- Keeps spray off a laser scanner that hangs under the bow deck of an unmanned boat, while the scanner looks out through it over 270 degrees.
- Datum: the shoulder of a round plastic mount, facing down.
- Below the shoulder the mount has a spigot, 93.5 mm in diameter and 26 mm long. An O-ring 3.5 mm thick lies in its groove at 19 mm; the groove's floor is 88.4 mm in diameter. At 8 mm the spigot has two 2.3 mm holes, to port and to starboard, for 2.9 mm tapping screws.
- The scanner hangs below the spigot. It is 60 mm square with 4 mm corners, and ends 116 mm under the datum.
- A plug, entering by 5 mm, closes the lower end.
- Salt spray, sun and the odd wave. No load beyond that.
- It must come off to clean or change the scanner. Yearly need: two.

A scanner that looks almost all round needs a window without posts or joints. A clear acrylic tube gives the same wall in every direction, stands up to sun, and is sold in this form. So the part is only sawn to length, drilled and given a lead-in for the O-ring.

The tube is 100 mm outside with a 3 mm wall. Its 94 mm bore slides over the spigot with 0.25 mm all round, and the O-ring closes that gap. Tube as sold can miss its nominal bore by more than this play. So it is bought and measured first, and the mount's spigot is then made 0.5 mm, and its groove's floor 5.6 mm, smaller in diameter than the bore found. The end plug, too, is made only then, 0.25 mm smaller in diameter than that bore.

The O-ring stands about 0.7 mm proud of the bore all round, and a square upper edge would cut it. So the bore is widened by 2 mm in diameter at that edge, running out over 3 mm: the edge then passes the ring with about 0.3 mm to spare all round. The inner edges of the screw holes, which also pass over the ring and would cut it if left sharp, are rounded by 0.5 mm.
 The scanner's corners reach about 82 mm across, so they stay 6 mm from the wall. A length of 125 mm leaves 4 mm between the scanner and the end plug.

Two 3.4 mm holes, opposite each other and 8 mm below the upper edge, take the screws that hold the tube. They lie above the O-ring, outside the sealed space, so they need no seals.

Salt on the outside and reflections from the inner wall can disturb the beam. Both are to be tested.

CAD program (CadQuery, mm):

```python
"""Scanner guard. Its screws lie above the O-ring."""

import cadquery as cq

CLEAR = {2: 2.4, 3: 3.4, 4: 4.5, 5: 5.5, 6: 6.6, 8: 9}  # clearance holes
SCANNER_GUARD = (100, 3, 125)
LEAD_IN, HOLE_ROUND = (2, 3), 0.5  # widening of the bore at its upper edge, and its depth; both spare the O-ring
GUARD_SCREWS = (0, 0, -8)

d, wall, height = SCANNER_GUARD
bore, (wider, deep) = d - 2 * wall, LEAD_IN

profile = [
    (bore / 2, -height),
    (d / 2, -height),
    (d / 2, 0),
    ((bore + wider) / 2, 0),
    (bore / 2, -deep),
]
screw_holes = cq.Workplane("XZ", origin=GUARD_SCREWS).circle(CLEAR[3] / 2).extrude(d, both=True)

result = (
    cq.Workplane("XZ")
    .polyline(profile)
    .close()
    .revolve(360, (0, 0), (0, 1))
    .cut(screw_holes)
    .edges()
    .filter(lambda edge: abs(edge.Center().z + 8) < 2 and abs(edge.Center().y) < bore / 2 + 1)
    .fillet(HOLE_ROUND)  # the holes' inner edges
)
```
